On a laboratory machine, a band of flat cables 18 mm wide follows a slide in a rolling loop, and this part supports the loop's lower run. Take the middle of the cables' fixed clamp as datum, with x along the cables: the clamp is 8 mm long and 32 mm wide, with M3 screws at y = ±12, and the cables lie down as far as x = -275. M4 screws hold the part at (-290, -9.5) and (52, -9.5); in one of its two places the ledge under it ends at y = -3, so the rest hangs free. In the other it stands on two posts of 12 mm diameter, one under each M4 screw, with nothing between them. The load is only the cables, moving at up to 400 mm/s. Yearly need: 1200.

A long, narrow support that is held along one side, or only near its ends, needs stiffness without weight, and the cables need side walls. Both come from one laser-cut and bent sheet of 2 mm steel.

It runs from x = -298 to 60, past the last point where the cables touch. Walls 11 mm high stand on both sides, 30 mm apart inside, so the 18 mm band can wander 6 mm each way. They also stiffen the part that overhangs the ledge, and 268 mm of the 342 mm between the posts. The longest stretch without them, 63 mm at the clamp's end, is flat sheet. The part weighs 2.5 N, and with the cables less than 4 N; half of that bends this stretch by 2 × 63³ / (3 × 210 000 × 22.7) = 0.035 mm, which the cables don't notice.

The walls stop short of both ends. That leaves flat areas 34 mm wide, where the clamp sits and a driver reaches the M4 screws. The clamp's M3 threads are cut straight into the sheet; 2 mm gives four turns, enough for a clamp that only holds cables.

The model, in CadQuery:

```python
"""Cable trough."""

import cadquery as cq

CLEAR = {2: 2.4, 2.5: 2.9, 3: 3.4, 4: 4.5, 5: 5.5, 6: 6.6}  # clearance holes
FLAT_SCREWS = [(0, -12), (0, 12)]
TROUGH_ENDS, TROUGH_HALF, TROUGH_SCREWS = (-298, 60), 17, [(-290, -9.5), (52, -9.5)]  # from its clamp


def block(x0, x1, half, z0, z1):
    """A box from x0 to x1 and z0 to z1, reaching half to either side of y = 0."""
    return cq.Workplane("XY", origin=(x0, 0, z0)).box(x1 - x0, 2 * half, z1 - z0, centered=(False, True, False))


(start, end), thickness = TROUGH_ENDS, 2
trough = block(start, end, TROUGH_HALF - 4, 0, thickness)
for x0, x1 in ((start, start + 16), (-8, end)):
    trough = trough.union(block(x0, x1, TROUGH_HALF, 0, thickness).edges("|Z").fillet(2))

channel = block(start + 19, -11, TROUGH_HALF, 0, 11).edges("|X and <Z").fillet(2 * thickness)
inside = block(start + 19, -11, TROUGH_HALF - thickness, thickness, 11).edges("|X and <Z").fillet(thickness)
trough = trough.union(channel.cut(inside))

for diameter, spots in ((CLEAR[4], TROUGH_SCREWS), (3, FLAT_SCREWS)):
    trough = trough.cut(cq.Workplane("XY").pushPoints(spots).circle(diameter / 2).extrude(thickness))

result = trough
```
